Under a robot's tool flange hangs a stem, and under the stem a suction head. This piece joins the two. All positions are from its centre.

- Above: a tube of 88.9 outside, and four gussets 6 thick at 45°, which reach out to a radius of 78.
- Below: an aluminium block, 120 x 260, held by four M8 screws from above at (±48, ±105).
- Before the block is fitted, a driver must pass upward to six M10 socket screws on a 125 circle. The first lies on the short axis.
- Load from head and carton: 800 N down, and 400 N sideways acting 275 below the underside.
- It moves with the carton, so keep it light.
- Yearly quantity 200.

A flat plate is enough, and S235 welds to tube and gussets. The laser cuts its outline and every hole at once.

It is 120 wide like the block and 240 long, which leaves 15 beyond the M8 screws. The gussets' feet just fit within the width.

Six 14 mm openings for the driver repeat the 125 circle. Four are full holes. The two on the short axis are centred 2.5 outside the edge, so they become notches.

At one end, weight and sideways pull together load a pair of M8 screws with 400 + 400 x 275 / 210 = 924 N. The weakest line runs across two driver holes, 51 from the screws, with 92 of width left. At 8 thick it bends at about 48 MPa, and the block below stiffens it further.

The model, in build123d:

```python
"""Stem foot."""

import math
from build123d import *

THREAD = {3: (0.5, 2.5, 3.4, 5.5, 2.5), 4: (0.7, 3.3, 4.5, 7, 3), 5: (0.8, 4.2, 5.5, 8.5, 4), 6: (1, 5, 6.6, 10, 5), 8: (1.25, 6.8, 9, 13, 6),
          10: (1.5, 8.5, 11, 16, 8), 12: (1.75, 10.2, 13.5, 18, 10), 16: (2, 14, 17.5, 24, 14)}
FLANGE_PCD = 125
STEM_FOOT_T = 8
MANIFOLD_W = 120
MANIFOLD_L = 260
MANIFOLD_SCREWS = [(x, y) for x in (-48, 48) for y in (-105, 105)]
HANG = (Align.CENTER, Align.CENTER, Align.MAX)
CUT = Mode.SUBTRACT


def polar(radius, angle):
    return radius * math.cos(math.radians(angle)), radius * math.sin(math.radians(angle))


def at(points, z=0, turn=Location()):
    return [Pos(x, y, z) * turn for x, y in points]


def ring(pcd, count, first=0, centre=(0, 0)):
    return [(centre[0] + x, centre[1] + y) for x, y in (polar(pcd / 2, first + 360 * k / count) for k in range(count))]


def outline(points):
    """A face through corners (x, y), or (x, y, radius) where they are rounded."""
    face = Face(Wire.make_polygon([p[:2] for p in points]))
    for p in points:
        if len(p) > 2:
            face = face.fillet_2d(p[2], [face.vertices().sort_by_distance((p[0], p[1], 0))[0]])
    return face


def panel(width, height, radius=0, centre=(0, 0)):
    corners = [(centre[0] + i * width / 2, centre[1] + j * height / 2) for i, j in ((-1, -1), (1, -1), (1, 1), (-1, 1))]
    return outline([(*p, radius) if radius else p for p in corners])


def prism(face, start, end, plane=Plane.XY, taper=0, mode=Mode.ADD):
    """Extrudes a face from one height over the plane to another, narrowing by taper."""
    way = plane.z_dir * math.copysign(1, end - start)
    face = plane.offset(start) * face
    return extrude(face if face.normal_at().dot(way) > 0 else -face, abs(end - start), dir=way, taper=taper, mode=mode)


def holes(places, diameter, depth):
    with Locations(*places):
        Cylinder(diameter / 2, depth, align=HANG, mode=CUT)


def clear(places, size, depth):
    holes(places, THREAD[size][2], depth)


FLANGE_SCREWS = ring(FLANGE_PCD, 6)

with BuildPart() as foot:
    prism(panel(MANIFOLD_W, MANIFOLD_L - 20, 6), 0, STEM_FOOT_T)
    holes(at(FLANGE_SCREWS, STEM_FOOT_T), 14, STEM_FOOT_T)  # a driver reaches the flange's screws through these
    clear(at(MANIFOLD_SCREWS, STEM_FOOT_T), 8, STEM_FOOT_T)

result = foot.part
```
